A fixed steel pin, 2 mm across and 15.8 mm long, carries two gears in a servo, and this part anchors its lower end in a glass-filled nylon deck. Let z = 0 be the face on which the lowest gear turns. The pin's foot must stand at z −3.0, because its other end has little room. The deck's 7 mm boss has its top at z −0.9 and a 3.92 mm hole right through it and the deck. A motor lies across the underside at z −3.35, so nothing can enter or project there. The gear's wheel is hollowed to 5.4 mm across round the seat. At stall the pin pushes sideways with up to 130 N, and it must not turn or creep upward. Grease is present. Yearly requirement: 30,000.

A hard pin pressed straight into nylon would bear on a narrow strip and could work loose, so a brass cup spreads its load. C360 turns quickly in small pieces and yields a little under a press fit instead of cracking.

The bore is 1.98 mm for the 2 mm pin and 3 mm deep, all that the motor below allows. A 0.3 mm floor stops the pin's foot at the right height; the cup then ends 0.05 mm above the motor. A 1.2 mm vent in the floor lets out air as the pin goes in.

The body is 4 mm across, twice the pin's width against the plastic. A 4.8 mm flange, 0.9 mm thick, sits on the boss. It sets the cup's height, gives the gear a brass face to turn on and clears the hollow wheel by 0.3 mm a side. The body's lower edge is chamfered 0.2 mm to enter the deck.

On a smooth body, only friction in greasy nylon, which slackens with time, would keep the cup from turning or creeping upward. That is not enough. So the 2.2 mm between flange and chamfer has a straight knurl of 25 V grooves, 0.1 mm deep and 4 mm over its tips, which bites 0.04 mm a side into the deck's hole and stops the cup from turning. Straight teeth alone could still slide up along their own cuts, so a ring groove, 0.4 mm wide and 0.15 mm deep, crosses them at mid-length. The cup is pressed in hot, so that the nylon flows into both. Should the gears drag the pin upward with a fifth of its side load, 26 N, the nylon in the ring groove takes it in shear on π x 4 x 0.4 = 5 mm², at about 5 MPa, which it can bear for good.

CAD program (CadQuery, mm):

```python
"""Deck insert. A blind seat for the centre pin, with a vent in its floor.

Drawn upside down: z = 0 is the flange's face on which the gear turns, and z grows toward the motor.
Z_CENTRE_PIN, Z_DECK_BOSS and PINION_Z are heights above the servo case's floor, where that face lies at 22.05.
"""

import cadquery as cq

PRESS_BORE = 1.98
Z_CENTRE_PIN = 19.05
PINION_Z = {1: (22.05, 25.7), 2: (27.3, 32.4), 3: (25.75, 32.45)}
EDGE = 0.1  # chamfer of the small turned pieces
DECK_INSERT_D = 4
DECK_INSERT_FLANGE_D = 4.8
Z_DECK_BOSS = 21.15
DECK_INSERT_FLOOR, DECK_INSERT_VENT_D = 0.3, 1.2  # the centre pin is pressed down to this floor
KNURL_TEETH, KNURL_DEPTH = 25, 0.1  # straight, against turning; pressed in hot
RING_GROOVE_W, RING_GROOVE_DEPTH = 0.4, 0.15  # across the knurl, against creeping upward
DECK_INSERT_FLANGE_T = PINION_Z[1][0] - Z_DECK_BOSS
DECK_INSERT_SEAT = PINION_Z[1][0] - Z_CENTRE_PIN
DECK_INSERT_L = DECK_INSERT_SEAT + DECK_INSERT_FLOOR


def half_section(points):
    """A closed (r, z) outline to revolve about z."""
    return cq.Workplane("XZ").polyline(points).close()


def deck_insert_outline():
    r, flange = DECK_INSERT_D / 2, DECK_INSERT_FLANGE_D / 2
    middle, ring = (DECK_INSERT_FLANGE_T + DECK_INSERT_L - 2 * EDGE) / 2, r - RING_GROOVE_DEPTH
    low, high = middle - RING_GROOVE_W / 2, middle + RING_GROOVE_W / 2
    return [(flange, 0), (flange, DECK_INSERT_FLANGE_T), (r, DECK_INSERT_FLANGE_T), (r, low), (ring, low), (ring, high), (r, high),
            (r, DECK_INSERT_L - 2 * EDGE), (r - 2 * EDGE, DECK_INSERT_L)]


seat, vent = PRESS_BORE / 2, DECK_INSERT_VENT_D / 2
cup = half_section(
    [*deck_insert_outline(), (vent, DECK_INSERT_L), (vent, DECK_INSERT_SEAT), (seat, DECK_INSERT_SEAT), (seat, EDGE), (seat + EDGE, 0)]
).revolve(360, (0, 0, 0), (0, 1, 0))

# knurl: 90 degree V grooves from the flange out through the chamfer
root, reach = DECK_INSERT_D / 2 - KNURL_DEPTH, 2 * KNURL_DEPTH
groove = (
    cq.Workplane("XY", origin=(0, 0, DECK_INSERT_FLANGE_T))
    .polyline([(root, 0), (root + reach, -reach), (root + reach, reach)])
    .close()
    .extrude(DECK_INSERT_L - DECK_INSERT_FLANGE_T)
    .val()
)
knurl = cq.Workplane("XY").polarArray(0, 0, 360, KNURL_TEETH).eachpoint(lambda loc: groove.moved(loc))

result = cup.cut(knurl)
```
